Each front castor of an indoor robot hangs from a bracket whose outer end needs tying to the deck plate, 36 mm above it, by two posts 40 mm apart. An M5 screw enters each post from below by 9 mm and another from above by 8 mm, on one axis; when the castor strikes a sill, a post may take 500 N. The bracket's edge lies 11 mm from that axis, and a nut 11 mm across stands on the bracket 15.7 mm away, centre to centre. Two brackets per robot make 200 posts a year.

A plain round spacer with a thread in each end does the job, turned from 14 mm bright bar in 6061-T6 and cut to 36 mm. Being round, it needs no alignment when it is screwed down.

The diameter is chosen for a broad seat. It leaves 4.5 mm of metal round the M5 thread, stays 4 mm inside the bracket's edge, and clears the neighbouring nut by 15.7 − 7 − 5.5 = 3.2 mm.

The threads are 12 mm deep at both ends, with the tap drill running on to about 16.5 mm. That leaves some 3 mm of solid metal in the middle, so the two holes don't meet. At a threaded section 134 mm² remain, and 500 N gives under 4 MPa. Both ends have 0.5 mm chamfers.

The model, in build123d:

```python
"""Short post."""

import math
from build123d import *

DECK_Z = 148
COVER_T = 3
DECK_T = 4
PLATE_TOP = DECK_Z - COVER_T
PLATE_Z = PLATE_TOP - DECK_T
CASTOR_H = 100
BRACKET_T = 5
DECK_POST_D = 14
SHORT_POST_L = PLATE_Z - CASTOR_H - BRACKET_T
PITCH = {3: 0.5, 4: 0.7, 5: 0.8, 6: 1}


def tan(a):
    return math.tan(math.radians(a))


def turned(*profile):
    """A body of revolution about z from (radius, z) corners."""
    with BuildPart() as p:
        with BuildSketch(Plane.XZ):
            Polygon(*profile, align=None)
        revolve(axis=Axis.Z)
    return p.part


def sleeve(bore, d, z0, z1, edge=0.0):
    r0, r1 = bore / 2, d / 2
    if not edge:
        return turned((r0, z0), (r1, z0), (r1, z1), (r0, z1))
    return turned((r0, z0), (r1 - edge, z0), (r1, z0 + edge), (r1, z1 - edge), (r1 - edge, z1), (r0, z1))


def tapped(d, depth):
    """A tapped hole down from z = 0: the thread at its major diameter, and the tap drill four pitches further."""
    core, end = (d - PITCH[d]) / 2, depth + 4 * PITCH[d]
    return turned((0, 0), (d / 2, 0), (d / 2, -depth), (core, -depth), (core, -end), (0, -end - core / tan(59)))


POST_THREAD = 12
d = DECK_POST_D
length = SHORT_POST_L

with BuildPart() as p:
    add(sleeve(0, d, 0, length, 0.5))
    with Locations(Pos(0, 0, length), Rot(180, 0, 0)):
        add(tapped(5, POST_THREAD), mode=Mode.SUBTRACT)

result = p.part
```
